Inside a drum clamp, two of these parts lie one on the other and lock the clamp to a round rail. Distances are from the rail's axis.

- The rail is steel, 26.9 mm across when new and 25.6 mm when worn out.
- The clamp lifts both parts by a rounded ledge centred 34 mm from the axis. The slot above the ledge is 11.5 mm high and takes both.
- A spring presses them down round the rail.
- Side walls in the clamp are 40 mm apart.
- On the side away from the ledge, the clamp's fixed finger lugs reach out 36 mm below and 46 mm above. The operator must be able to free the grip there by hand.
- A tipped drum pulls the clamp up with 1.6 kN, shared by the two.
- 800 a year.

A plate with a slightly large hole, lifted at one end, cocks until opposite edges of the hole bite the rail. The harder the drum pulls, the harder it bites.

At 5 mm thick, two plates fit the 11.5 mm slot. With a 27.6 mm hole they cock 6 degrees on a new rail and 14 on a worn one. The biting edges are then 7.9 mm apart along the rail, so the grip holds if friction exceeds 7.9 / (2 × 34) = 0.12. On a worn rail that rises to 0.17, so rails must be kept free of grease.

The plate is 39 mm wide, which leaves 0.5 mm beside each wall. Its nose reaches 40 mm, past the ledge. Its tail reaches 54 mm, beyond both lugs, where a finger can square it up.

The edges must stay sharp: C45, laser-cut, hardened to 45 HRC, with the hole ground last.

The part in FreeCAD (millimetres):

```python
"""Grip plate."""

import FreeCAD as App
import Part
from FreeCAD import Vector

GRIP_T, GRIP_W, GRIP_HOLE, GRIP_NOSE = 5, 39, 27.6, 40  # two plates a clamp share the load
GRIP_TAIL = 54

outline = [
    (GRIP_NOSE, -9),
    (GRIP_NOSE, 9),
    (12, GRIP_W / 2),
    (-12, GRIP_W / 2),
    (-GRIP_TAIL, 11),
    (-GRIP_TAIL, -11),
    (-12, -GRIP_W / 2),
    (12, -GRIP_W / 2),
]

points = [Vector(x, y, 0) for x, y in outline]
plate = Part.Face(Part.makePolygon(points + points[:1])).extrude(Vector(0, 0, GRIP_T))

# upright edges at the nose and the tail
corners = [
    e
    for e in plate.Edges
    if abs(e.CenterOfMass.z - GRIP_T / 2) < 1e-4
    and (abs(e.CenterOfMass.x - GRIP_NOSE) < 1e-4 or abs(e.CenterOfMass.x + GRIP_TAIL) < 1e-4)
]
plate = plate.makeFillet(4, corners)
plate = plate.cut(Part.makeCylinder(GRIP_HOLE / 2, GRIP_T + 2, Vector(0, 0, -1)))

result = plate
Part.show(result)
```
